- Body of a fanless servo motor: it holds the stator, joins the two end shields and sheds about 150 W. 3,000 a year; longer motors will follow.
- Datum: front end face. The rear face is 129 mm behind it.
- Stator: steel stack 104.16 mm across, from 25 to 85 mm. A notch in its top, 4.2 wide and 2 deep, is closed 3.5 mm short of the rear end.
- The stack must not turn under 11 N m, or shift, with the housing at up to 115 °C.
- End shields: pilots of 105 mm (6 long) in front and 102 mm (10 long) behind. Each has eight M4 screws at (±51.5, ±32) and (±32, ±51.5) up and to the right of the axis, entering up to 12 mm, and a 3 mm dowel at (−43, 35.5).
- Terminal box on top, centred at 98 mm: four M4 on 48 across by 40 along, gasket frame 61 by 53. Leads with sockets fitted need a 30 mm passage at 102 mm. An earth screw, M4, sits 22.5 mm to the right of the box's centre.
- Rating plate, 68 by 40 mm, on the right side, centred at 50 mm: four 2 mm drive rivets on 61 along by 33 up, entering 3.5 mm.
- The front shield's four M8 mounting screws, at (±46, ±46), have their 13 mm heads behind it and are reached along the housing.
- Room: 130 mm square.

The section is the same from end to end, so I extrude it in 6063-T6 and saw it; a longer motor needs only a longer cut. One chucking then bores both pilots and the 104 mm stator seat.

The cross shape puts metal where the eight screws enter each end, and its flutes clear the heads of the mounting screws by 1 mm. The wall over the stator is 5.5 mm at the flats and about the same at the fluted corners.

The seat is 0.16 mm smaller than the stack, and the housing is shrunk on. Aluminium outgrows steel, so the grip ends after 0.16 / (104 × 11.4 × 10⁻⁶) = 135 K at nominal sizes, and sooner at the worst ones. A 3.98 mm hole through the roof, 79 mm from the front, therefore takes a pressed 4 mm pin into the stack's notch. The pin carries 11 / 0.052 = 212 N, or 17 MPa. The seat ends at a shoulder with a 2 mm relief, so the stack lands square.

All frame threads are blind and stay outside the sealed bore. The earth screw gets a 10 mm spot face.

The housing can't shed 150 W to the air alone. At 115 °C in 40 °C air, its 0.06 m² outside gives off about 0.06 × 15 × 75 = 68 W, with 15 W/m²K for convection and radiation together. The rear shield with its cover and the box add about 0.045 m²; taken at 100 °C, they give off 0.045 × 15 × 60 = 41 W. The other 41 W must leave through the front shield into the machine, so the motor has to be bolted to metal that carries this heat away.

The part in build123d (millimetres):

```python
"""Housing. Its front end face lies at z = 11 and its rear face at z = 140; x points up, and y to the right as seen from the front."""

from math import radians, tan
from build123d import *

PITCH = {3: 0.5, 4: 0.7, 5: 0.8, 8: 1.25}
FLANGE_T = 11
FRAME_SCREW = (51.5, 32)
FRAME_SCREWS = [(a * u, b * v) for u, v in (FRAME_SCREW, FRAME_SCREW[::-1]) for a in (1, -1) for b in (1, -1)]
FRONT_PILOT_D = 105
FRONT_PILOT_END = 17
DOWEL_AT = (-43, 35.5)
DOWEL_L = 10
DOWEL_SEAT = 2.98
HOUSING_W, ARM_W, EAR_R, FLUTE_R, HOUSING_END = 115, 76, 7.5, 9, 140
FIN_ANGLES, FIN_GAP, FIN_DEPTH = (10, 38, 66), 1.9, 1.8
STATOR_SEAT_D = 104
REAR_PILOT_D = 102
SEAT_RELIEF_D, SEAT_RELIEF_W, FRAME_TAP_DEPTH = 104.6, 2, 13.5
LEAD_HOLE_D, LEAD_HOLE_AT = 30, 113  # the leads pass with their sockets on
EARTH_AT, EARTH_SPOT_D, SPOT_DEPTH, EARTH_TAP_DEPTH = (22.5, 0), 10, 0.3, 8  # a bare spot face on the roof, inside the box
BOX_AT = 109
BOX_SCREW_PITCH = (48, 40)
BOX_TAP_DEPTH = 7.5
GROMMET_Y = LEAD_HOLE_AT - BOX_AT
PLATE_AT = 61
RIVET_PITCH = (61, 33)
RIVET_D = 2
RIVET_L = 4
STACK_AT, SHEETS, SHEET_T = 36, 120, 0.5
STACK_L = SHEETS * SHEET_T
STACK_END = STACK_AT + STACK_L
STATOR_PIN_D, STATOR_PIN_L, STATOR_PIN_SEAT, STATOR_PIN_LEAD_IN, STATOR_PIN_AT = 4, 8, 3.98, 0.3, 90  # it holds the stator when heat eases the fit; the box's floor shuts it in


def outline(points, plane=Plane.XY):
    """A closed outline; a third number rounds that corner."""
    with BuildSketch(plane) as shape:
        with BuildLine():
            Polyline([p[:2] for p in points], close=True)
        make_face()
        for p in points:
            if len(p) > 2:
                fillet(shape.vertices().sort_by_distance((p[0], p[1], 0))[0], p[2])
    return shape.sketch


def half_section(points):
    """The half section of a round piece, as (radius, z)."""
    return outline(points, Plane.XZ)


def ring(bore, outside, start, end):
    """The half section of a plain ring."""
    return half_section([(bore / 2, start), (outside / 2, start), (outside / 2, end), (bore / 2, end)])


def level(z):
    return Plane.XY.offset(z)


def lean(depth, angle):
    return depth * tan(radians(angle))


def drill_depth(thread, tapped):
    """Full-diameter depth of the core hole under a blind thread."""
    return tapped + 2 * PITCH[thread]


def drilled(d, depth):
    """A drilled hole with its point, from z = 0 down."""
    with BuildPart() as hole:
        revolve(half_section([(0, 0), (d / 2, 0), (d / 2, -depth), (0, -depth - lean(d / 2, 20))]), Axis.Z)
    return hole.part


def tapped(thread, depth):
    """A blind tapped hole, from z = 0 down."""
    with BuildPart() as hole:
        add(drilled(thread - PITCH[thread], drill_depth(thread, depth)))
        extrude(Face(Wire.make_circle(thread / 2)), -depth)
    return hole.part


def cross_points(width, arm, ear, flute):
    """The corners of a cross-shaped outline, with the radii of its ears and flutes."""
    w, a = width / 2, arm / 2
    quarter = [(w, a, ear), (a, a, flute), (a, w, ear)]
    return [(x * c - y * s, x * s + y * c, r) for c, s in ((1, 0), (0, 1), (-1, 0), (0, -1)) for x, y, r in quarter]


def housing_section():
    """The outside of the extrusion: a cross with fluted corners, and three grooves along each edge."""
    ear = (HOUSING_W / 2 - EAR_R, ARM_W / 2 - EAR_R)
    with BuildSketch() as section:
        add(outline(cross_points(HOUSING_W, ARM_W, EAR_R, FLUTE_R)))
        for side in (1, -1):
            with PolarLocations(0, 4), Locations((ear[0], side * ear[1])), Locations([Rot(0, 0, side * a) for a in FIN_ANGLES]), Locations((EAR_R, 0)):
                SlotOverall(2 * FIN_DEPTH, FIN_GAP, mode=Mode.SUBTRACT)
    return section.sketch


HOUSING_BORE = [(FRONT_PILOT_D / 2 + 0.4, FLANGE_T), (FRONT_PILOT_D / 2, FLANGE_T + 1), (FRONT_PILOT_D / 2, FRONT_PILOT_END + 1), (STATOR_SEAT_D / 2, FRONT_PILOT_END + 2.5),
                (STATOR_SEAT_D / 2, STACK_END), (REAR_PILOT_D / 2, STACK_END), (REAR_PILOT_D / 2, HOUSING_END - 1), (REAR_PILOT_D / 2 + 0.4, HOUSING_END)]
ROOF = Plane((HOUSING_W / 2, 0, BOX_AT), x_dir=(0, 1, 0), z_dir=(1, 0, 0))
PLATE_SIDE = Plane((0, HOUSING_W / 2, PLATE_AT), x_dir=(0, 0, 1), z_dir=(0, 1, 0))

with BuildPart() as housing:
    extrude(level(FLANGE_T) * housing_section(), HOUSING_END - FLANGE_T)
    revolve(half_section([(0, FLANGE_T), *HOUSING_BORE, (0, HOUSING_END)]), Axis.Z, mode=Mode.SUBTRACT)
    revolve(ring(0, SEAT_RELIEF_D, STACK_END - SEAT_RELIEF_W, STACK_END), Axis.Z, mode=Mode.SUBTRACT)
    for z, way in ((FLANGE_T, 180), (HOUSING_END, 0)):
        with Locations([(x, y, z) for x, y in FRAME_SCREWS]):
            add(tapped(4, FRAME_TAP_DEPTH), rotation=(way, 0, 0), mode=Mode.SUBTRACT)
        with Locations((*DOWEL_AT, z)):
            add(drilled(DOWEL_SEAT, DOWEL_L / 2), rotation=(way, 0, 0), mode=Mode.SUBTRACT)
    with Locations(ROOF):
        with GridLocations(*BOX_SCREW_PITCH, 2, 2):
            add(tapped(4, BOX_TAP_DEPTH), mode=Mode.SUBTRACT)
        with Locations((0, GROMMET_Y)):
            Hole(LEAD_HOLE_D / 2, 12)
        with Locations((0, STATOR_PIN_AT - BOX_AT)):
            CounterSinkHole(STATOR_PIN_SEAT / 2, STATOR_PIN_D / 2 + STATOR_PIN_LEAD_IN, STATOR_PIN_L, 90)
        with Locations(EARTH_AT):
            Hole(EARTH_SPOT_D / 2, SPOT_DEPTH)
        with Locations((*EARTH_AT, -SPOT_DEPTH)):
            add(tapped(4, EARTH_TAP_DEPTH), mode=Mode.SUBTRACT)
    with Locations(PLATE_SIDE), GridLocations(*RIVET_PITCH, 2, 2):
        add(drilled(RIVET_D, RIVET_L + 0.5), mode=Mode.SUBTRACT)

result = housing.part
```
